A stretchy fur sleeve covers the neck of our animal figure. Something must keep it off the moving linkage underneath, 100 mm ahead of the axis on which the head turns.

It is welded to the underside of a steel plate that turns with the head, 20.5° each way. Heights count from that underside. The plate reaches 98 mm to each side of the centreline here. The linkage takes up 95 mm to each side and 190 mm of height. Above, the fur's support may rise to 305 mm.

The shoulders' foam does not turn. Its inside stands 186 mm from the centreline beside the ring, 198 mm at 40 mm ahead of the turning axis, and 200 mm at 31 mm ahead. Fur presses with a few newtons only. 20 a year.

Turning decides the width. A hoop that simply followed the foam, 183 mm to each side, would swing one flank back to a place 206 mm out, where the foam stands at 200. It would rub at every turn of the head.

I therefore set the sides in by 30 mm, to about 155 mm. At full turn they reach 180 mm, against 198 mm of room, and they still pass about 55 mm outside the linkage.

For a few newtons a 4 mm S235 wire will do. It is bent in one plane with eight bends, so it can be laid on a drawn outline and checked. The crown rises to 305 mm, over 100 mm above the linkage, and carries the sleeve there.

Each end turns inward and lies flat under the plate for 12 mm, which gives a short weld along the wire on both sides.

CAD program (CadQuery, mm):

```python
"""Middle neck ring, drawn flat: x runs across the animal and y upward. The underside of the yoke, the plate that turns with the head, lies at y = 910 (YOKE_Z).
In ROOM and NECK_RINGS, places along the animal fall toward the head; the axis on which the head turns lies at -470."""

import math
import cadquery as cq

ROOM = [(-722, 142, 858, 1004, 1182, 2.1, 2.2), (-680, 161, 839, 998, 1201, 2.1, 2.2), (-635, 173, 816, 985, 1211, 2.1, 2.2), (-585, 183, 770, 950, 1215, 2.2, 2.2),  # inside of the foam
        (-540, 193, 672, 905, 1218, 2.2, 2.3), (-480, 204, 600, 870, 1226, 2.2, 2.4), (-420, 214, 569, 850, 1229, 2.2, 2.4), (-300, 228, 550, 835, 1217, 2.2, 2.4),
        (-180, 236, 544, 825, 1170, 2.2, 2.4), (-50, 240, 543, 815, 1108, 2.2, 2.4), (100, 232, 558, 810, 1066, 2.3, 2.4), (250, 215, 595, 812, 1040, 2.3, 2.4),
        (400, 206, 641, 820, 1008, 2.4, 2.3), (550, 194, 679, 820, 966, 2.4, 2.2), (650, 168, 706, 818, 930, 2.3, 2.2), (715, 128, 734, 818, 902, 2.3, 2.1), (755, 66, 778, 822, 872, 2.3, 2)]
ROD_BEND = 12
YOKE_Z = 910
NECK_RINGS, RING_FOOT, RING_D = (-525, -570, -615), 86, 4  # wire hoops on the yoke keep the neck's fur off the linkage
RING_INSETS = (30, 30, 0)  # the two that swing inside the shoulders' foam stand in from it at the sides


def even(rows, count):
    """Rows at even steps, on curves that pass through the given ones and never overshoot them."""
    steps = [math.hypot(b[0] - a[0], max(abs(v - u) for u, v in zip(a[1:5], b[1:5]))) for a, b in zip(rows, rows[1:])]
    rates = [[(v - u) / h for u, v in zip(a, b)] for a, b, h in zip(rows, rows[1:], steps)]
    slopes = [rates[0], *([2 * p * q / (p + q) if p * q > 0 else 0 for p, q in zip(a, b)] for a, b in zip(rates, rates[1:])), rates[-1]]
    out = []
    for i in range(count):
        s, k = i * sum(steps) / (count - 1), 0
        while k < len(steps) - 1 and s > steps[k]:
            s, k = s - steps[k], k + 1
        t, h = s / steps[k], steps[k]
        out.append([(1 + 2 * t) * (1 - t) ** 2 * a + t * (1 - t) ** 2 * h * p + t * t * (3 - 2 * t) * b + t * t * (t - 1) * h * q for a, b, p, q in zip(rows[k], rows[k + 1], slopes[k], slopes[k + 1])])
    return out


def row_at(rows, where):
    return min(even(rows, 1500), key=lambda row: abs(row[0] - where))


def oval(turn, fullness):
    """A point of the unit superellipse."""
    c, s = math.cos(turn), math.sin(turn)
    r = (abs(c) ** fullness + abs(s) ** fullness) ** (-1 / fullness)
    return r * c, r * s


def hoop_path(rows, y, foot_x, foot_z, d):
    """Corners of a hoop that follows the inside of the foam, from one foot over its crown to the other."""
    _, half, bottom, mid, top, above, below = row_at(rows, y)
    crown_z = round(top - 2 * d / 3)
    bottom, top = bottom + 5, crown_z

    def spot(turn):
        high, n = (top - mid, above) if turn > 0 else (mid - bottom, below)
        u, v = oval(turn, n)
        return cq.Vector((half - 0.75 * d) * u, mid + high * v)

    start = min((k / 100 for k in range(-100, 100)), key=lambda turn: abs(spot(turn).y - foot_z))
    steps = [start + (math.pi / 2 - start) * k / 3 for k in range(4)]
    points, tangents = [spot(t) for t in steps], [(spot(t + 1e-4) - spot(t - 1e-4)).normalized() for t in steps]
    path = [(foot_x, foot_z, 0), (round(points[0].x), foot_z, ROD_BEND)]
    for k, (p, t, q, s) in enumerate(zip(points, tangents, points[1:], tangents[1:])):
        corner = p + t * ((q - p).cross(s).z / t.cross(s).z)
        room = min((corner - p).Length - (3 * ROD_BEND if k == 0 else 8), (corner - q).Length - 8)
        path.append((round(corner.x), round(corner.y) if k < 2 else crown_z, max(ROD_BEND, 10 * (room / math.tan(t.getAngle(s) / 2) // 10))))
    return path + [(-x, z, r) for x, z, r in path[::-1]]


def neck_ring(k):
    rows = [(y, half - RING_INSETS[k], *rest) for y, half, *rest in ROOM]
    return hoop_path(rows, NECK_RINGS[k], RING_FOOT, YOKE_Z - RING_D / 2, RING_D)


def bent_line(path):
    """The line through the path's corners, each rounded to its own radius."""
    corners = [cq.Vector(x, y) for x, y, _ in path]
    line = cq.Workplane("XY").moveTo(*path[0][:2])
    for before, corner, after, (_, _, radius) in zip(corners, corners[1:], corners[2:], path[1:]):
        back, ahead = (before - corner).normalized(), (after - corner).normalized()
        setback = radius / math.tan(back.getAngle(ahead) / 2)
        start, end = corner + back * setback, corner + ahead * setback
        line = line.lineTo(start.x, start.y).tangentArcPoint((end.x, end.y), relative=False)
    return line.lineTo(*path[-1][:2])


path = neck_ring(1)

result = (
    cq.Workplane("YZ", origin=(path[0][0], path[0][1], 0))
    .circle(RING_D / 2)
    .sweep(bent_line(path))
)
```
